Operators lay a paper strip on the loading tray of a test bench. A guide on each side keeps it straight as it is drawn in.

- The strip is nominally 300 mm wide and 0.2 mm thick. Cutters drift, so the guiding face must be settable anywhere from 143 to 153 mm from the strip's centre line.
- The tray has two M5 threads for each guide, 500 mm apart along the strip and 168.5 mm from the centre line. Thumb screws go in there; their heads are 20 mm across, on a 10 mm collar.
- Edges of board can curl up by 10 mm.
- Adjustment by hand, without tools.
- Hands and paper touch it constantly; no sharp edges.
- 50 a year, the same part for left and right.

An angle does the job: one leg guides, the other is clamped. It is laser cut from 1.52 mm stainless 304 and folded once. Paper does not wear through it as it would through paint, and passivating is enough.

The upright leg is 16 mm high, above a 10 mm curl. The foot is 36 mm wide and the whole guide 600 mm long, so it reaches 50 mm past each screw.

Two slots, 20 x 5.5 mm, run across the foot with their middles 21 mm from the face. The screw can sit 13.5 to 28.5 mm from the face, which puts the face 140 to 155 mm from the centre line. At the closest setting the screw's head still clears the upright by 2 mm.

A flat strip does not stop at the face itself. The bend below it has an outside radius of 3 mm, and an edge 0.2 mm thick runs 2 mm in under the face before it touches. So the edge is held 142 to 157 mm from the centre line, which still covers 143 to 153 mm. Set each face 0.5 mm outside the strip's edge; a flat strip can then stray 2.5 mm to either side before a bend stops it. Do not push the guides in until the bends touch the strip: the faces would then stand 4 mm closer together than the strip is wide, so that it could not be laid in flat, and the paper would wedge under the bends.

The part is symmetrical end to end, so turning it round makes the other side. Breaking its rim alone would leave the edges of the slots and the four square corners of the sheet sharp, where hands touch them. So the corners are rounded to 3 mm in the laser cut, and the edges of the rim and of the slots are broken by 0.2 mm on both faces.

The part in CadQuery (millimetres):

```python
"""Strip guide. x runs along the strip from the guide's middle, y from the guiding face away from the strip, z up from the tray."""

import cadquery as cq

GAUGE_16 = 1.52
CLEAR = {3: 3.4, 4: 4.5, 5: 5.5, 6: 6.6, 8: 9, 10: 11}
EDGE_BREAK = 0.2  # on sheets and rails that are too large to tumble
SIDES = (-1, 1)
GUIDE_LENGTH = 600
GUIDE_SLOTS = 250
GUIDE_SCREW = 18
GUIDE_CORNER = 3  # cut round, because hands touch the ends

deburred = True

# an angle folded with an inside radius of one thickness
part = (
    cq.Workplane("YZ", origin=(-GUIDE_LENGTH / 2, 0, 0))
    .moveTo(0, 16)
    .lineTo(0, 2 * GAUGE_16)
    .tangentArcPoint((2 * GAUGE_16, -2 * GAUGE_16), relative=True)
    .lineTo(2 * GUIDE_SCREW, 0)
    .lineTo(2 * GUIDE_SCREW, GAUGE_16)
    .lineTo(2 * GAUGE_16, GAUGE_16)
    .tangentArcPoint((-GAUGE_16, GAUGE_16), relative=True)
    .lineTo(GAUGE_16, 16)
    .close()
    .extrude(GUIDE_LENGTH)
)
part = part.edges().filter(lambda edge: abs(edge.Length() - GAUGE_16) < 0.001).fillet(GUIDE_CORNER)

if deburred:  # the long edges of the rim, without the full-length lines where the bend begins and ends
    part = (
        part.edges()
        .filter(lambda edge: abs(edge.Length() - GAUGE_16) > 0.001 and edge.Length() < GUIDE_LENGTH - 1)
        .chamfer(EDGE_BREAK)
    )

slots = (
    cq.Workplane("XY")
    .pushPoints([(s * GUIDE_SLOTS, GUIDE_SCREW + 3) for s in SIDES])
    .slot2D(20, CLEAR[5], 90)
    .extrude(GAUGE_16)
)
part = part.cut(slots)

if deburred:  # the slots too, on both faces of the foot
    around_slots = cq.selectors.BoxSelector(
        (-GUIDE_SLOTS - 10, GUIDE_SCREW - 8, -1),
        (GUIDE_SLOTS + 10, GUIDE_SCREW + 14, GAUGE_16 + 1),
        boundingbox=True,
    )
    part = part.edges(around_slots).edges("not |Z").chamfer(EDGE_BREAK)

result = part
```
